- A running wheel for a trolley inside an aluminium crane rail. Distances are from the trolley's mid-plane.
- Track: flat from 10 to 41 mm, with a side wall at 41. The axle's centre is 22 mm above it.
- The same wheel serves on inner axles 9 mm higher, under a rib whose underside is 54 mm above the track. Axles are 46 mm apart.
- Bearing: 12 x 28 x 8 mm, from 22 to 30 mm, clipped on the axle. Inboard of it the axle is 15 mm thick.
- The trolley's web reaches out to 5 mm.
- Load: 0.6 kN standing, 1.2 kN in a hard stop, at up to 1 m/s.
- Must run quietly without grease on the track, and must not walk off its bearing.
- 3,840 a year.

Acetal runs dry and quietly on aluminium and turns quickly from rod, so no mould is needed.

The axle height fixes the diameter at 44 mm, which leaves 2 mm between level neighbours and 1 mm under the rib. The tread is 22 mm wide with 1.5 mm chamfers, and stands 5 mm clear of the side wall.

The bearing presses into a 27.92 mm seat against a shoulder, so the wheel cannot move outward. A plastic press fit can creep, and then the wheel would move inward. A collar 8.3 mm long therefore reaches to 0.7 mm from the web and stops it while the bearing is still seated. The 24 mm bore clears the axle.

In a hard stop the tread carries 1,200 / 19 = 63 N/mm. Flat spots after long parking are to be tested.

CAD program (build123d, mm):

```python
"""Trolley wheel. z = 0 is the tread's inner face, 14 mm from the trolley's mid-plane; +z points outward."""

from math import radians, sin, tan
from build123d import *

WHEEL_D = 44
WHEEL_W = 22
WHEEL_IN = 14
WHEEL_COLLAR = 8.3
AXLE_HALF = 22


def outline(corners):
    """A sketch through corners (u, v) or (u, v, radius)."""
    points, turns = [Vector(c[0], c[1]) for c in corners], []
    for k, corner in enumerate(corners):
        here, radius = points[k], corner[2] if len(corner) > 2 else 0
        back, on = (points[k - 1] - here).normalized(), (points[(k + 1) % len(points)] - here).normalized()
        half = radians(back.get_angle(on)) / 2
        crown = here + (back + on).normalized() * (radius / sin(half) - radius) if radius else None
        turns.append((here + back * (radius / tan(half)), crown, here + on * (radius / tan(half))))
    edges = []
    for (start, crown, end), (following, _, _) in zip(turns, turns[1:] + turns[:1]):
        if crown is not None:
            edges.append(Edge.make_three_point_arc(start, crown, end))
        if (following - end).length > 1e-6:
            edges.append(Edge.make_line(end, following))
    return Face(Wire(edges))


def turned(corners, mode=Mode.ADD):
    """Revolves a sketch of (radius, z) about Z."""
    revolve(Plane.XZ * outline(corners), axis=Axis.Z, mode=mode)


r, seat, floor = WHEEL_D / 2, 13.96, AXLE_HALF - WHEEL_IN  # press seat of a 6001 bearing
with BuildPart() as part:
    collar = [(12, -WHEEL_COLLAR), (15, -WHEEL_COLLAR), (15, 0)]  # keeps the wheel on its bearing if the seat creeps
    turned([*collar, (r - 1.5, 0), (r, 1.5), (r, WHEEL_W - 1.5), (r - 1.5, WHEEL_W), (14.5, WHEEL_W), (seat, WHEEL_W - 0.5), (seat, floor), (12, floor)])

result = part.part
```
